This lid closes the rear of an actuator's motor housing and carries its two cable connectors. It must be tight to IP67. 1,500 a year.

Depths in mm from the lid's gasket face, heights from the motor's axis.

- Housing: 57.6 by 57.7, corners 3, centred at +5.75. Four ribs inside it, 3 wide, at 14 above and below the centre, reach in to 22.5 from the middle. They end 1.15 from the gasket face and must stop on metal there.
- Gasket: 1.5 thick, a 3 mm web round the edge and round each screw; it needs holding in place.
- Four M3 screws, 5.5 heads, on a 48 square, same centre. Each runs through the housing in a closed channel, whose end presses on the gasket's web.
- Connectors: 22 flange, seat 5.55 outward, 28 apart at height 0. Their M16 tail, 12 long, has a flat 7.45 from its centre and takes a 2.5 nut inside.

A casting would need a tool that 1,500 a year hardly repays, so I mill the lid from 6061-T6 plate in two set-ups and anodise it.

The rim is only 2.55 thick where the screws pull. A raised pad, 3 high and 23 wide, brings the connectors' seat out to 5.55 and gives each 22 mm flange a full face for its seal.

Inside, a spigot 3 high fits within the gasket with 0.1 of play and holds it while the lid is offered up; its chamfered edge helps it in. Four notches in it take the housing's ribs with 0.2 of play. Their floors stand 1.15 above the gasket face, and there the ribs stop.

At the connectors, pad, rim and spigot add up to 8.55. The 12 mm tail leaves 3.45 for its 2.5 nut. The holes are 16.3 with a flat at 7.6, so a connector can't turn when its nut or a cable is twisted.

The model, in CadQuery:

```python
"""End cover."""

import cadquery as cq

AXIS_HEIGHT = 24
MOTOR_SECTION = 155  # from the front of the actuator's motor section to the connectors' seat
CLEARANCE = {2.5: 2.9, 3: 3.4, 4: 4.5, 6: 6.8}
EDGE = 0.3
LEAD_IN = 0.5
GASKET_GAP = 1.15  # held within 0.04 by metal stops, so that the thinnest sheet is still squeezed
GASKET_WEB = 3  # the least that a steel-rule die leaves
BODY_L = 189.5
BLOCK_L = 31.5
COVER_W, COVER_H, COVER_L, COVER_R = 57.6, 57.7, 114.5, 3
COVER_LIFT = 0.9  # of the housing's underside over the actuator's mounting face, which lies AXIS_HEIGHT below the axis
COVER_Y = COVER_LIFT + COVER_H / 2 - AXIS_HEIGHT  # its middle, over the axis
COVER_RIB_W, COVER_RIB_TIP, COVER_RIB_PITCH = 3, 22.5, 28  # the housing's four ribs, which centre it and stop on metal inside the gasket
COVER_RIB_PLAY = 0.2
TIE_SQUARE = 48
TIE_SCREW = (3, 125)
TIE_GASKET_HOLE_D = 3.4
TIES = [(sx * TIE_SQUARE / 2, COVER_Y + sy * TIE_SQUARE / 2) for sx, sy in ((1, 1), (-1, 1), (-1, -1), (1, -1))]
LAND_H, LAND_PLAY, LAND_R = 3, 0.1, 1  # the spigot, which holds the gasket in place
PAD_W, PAD_H = 23, 3  # the connectors' seat
CONNECTOR_PITCH = 28
CONNECTOR_HOLE_D, CONNECTOR_HOLE_FLAT, CONNECTOR_HOLE_R = 16.3, 7.6, 4.1  # the flat keeps a connector from turning
CONNECTOR_D = 22
BLOCK_X = BODY_L + GASKET_GAP
FLANGE_X = BLOCK_X + BLOCK_L
COVER_X = FLANGE_X + GASKET_GAP
END_COVER_X = COVER_X + COVER_L + GASKET_GAP
CONNECTOR_X = BODY_L + MOTOR_SECTION
RIM_T = CONNECTOR_X - PAD_H - END_COVER_X


def cover_room(height, wall, boss_r, corner_r, rib_play=None):
    """The room inside a wall of the cover's outline, less a boss round each tie screw, and the ribs with their play."""
    middle = cq.Workplane("XY", origin=(0, COVER_Y, 0))
    half_w, half_h = COVER_W / 2 - wall, COVER_H / 2 - wall
    boss_pitch = TIE_SQUARE + 4 * boss_r
    bosses = (
        middle.rarray(boss_pitch, boss_pitch, 2, 2)
        .rect(6 * boss_r, 6 * boss_r)
        .extrude(height)
        .edges("|Z")
        .fillet(boss_r)
    )
    room = middle.rect(2 * half_w, 2 * half_h).extrude(height).cut(bosses)
    if rib_play is not None:
        ribs = (
            middle.rarray(COVER_W, COVER_RIB_PITCH, 2, 2)
            .slot2D(COVER_W - 2 * (COVER_RIB_TIP - rib_play), COVER_RIB_W + 2 * rib_play)
            .extrude(height)
        )
        room = room.cut(ribs)
    return (
        room.edges("|Z")
        .filter(
            lambda e: abs(abs(e.Center().x) - half_w) < 1e-4
            or abs(abs(e.Center().y - COVER_Y) - half_h) < 1e-4
        )
        .fillet(corner_r)
    )


def land():
    """A spigot inside a cover gasket, on z = 0. Four notches take the housing's ribs, and their floors stop the squeeze."""
    wall = GASKET_WEB + LAND_PLAY
    boss_r = TIE_GASKET_HOLE_D / 2 + wall
    spigot = cover_room(LAND_H, wall, boss_r, LAND_R, COVER_RIB_PLAY).faces(">Z").edges().chamfer(LEAD_IN)
    return spigot.union(cover_room(GASKET_GAP, wall, boss_r, LAND_R))


def connector_hole(depth):
    return (
        cq.Workplane("XY")
        .circle(CONNECTOR_HOLE_D / 2)
        .extrude(depth, both=True)
        .cut(
            cq.Workplane("XY")
            .box(CONNECTOR_D, CONNECTOR_D, 3 * depth)
            .translate((0, -CONNECTOR_HOLE_FLAT - CONNECTOR_D / 2, 0))
        )
        .edges("|Z")
        .edges("<Y")
        .fillet(CONNECTOR_HOLE_R)
    )


cover = (
    cq.Workplane("XY", origin=(0, COVER_Y, 0))
    .rect(COVER_W, COVER_H)
    .extrude(RIM_T)
    .edges("|Z")
    .fillet(COVER_R)
    .faces(">Z")
    .edges()
    .chamfer(EDGE)
)
cover = cover.union(land().rotate((0, 0, 0), (0, 1, 0), 180))
cover = cover.union(cq.Workplane("XY").slot2D(CONNECTOR_PITCH + PAD_W, PAD_W).extrude(RIM_T + PAD_H))

hole = connector_hole(RIM_T + PAD_H + LAND_H)
for x in (-CONNECTOR_PITCH / 2, CONNECTOR_PITCH / 2):
    cover = cover.cut(hole.translate((x, 0, 0)))

result = (
    cover.faces(">Z")
    .workplane(origin=(0, 0, 0))
    .pushPoints(TIES)
    .hole(CLEARANCE[TIE_SCREW[0]])
)
```
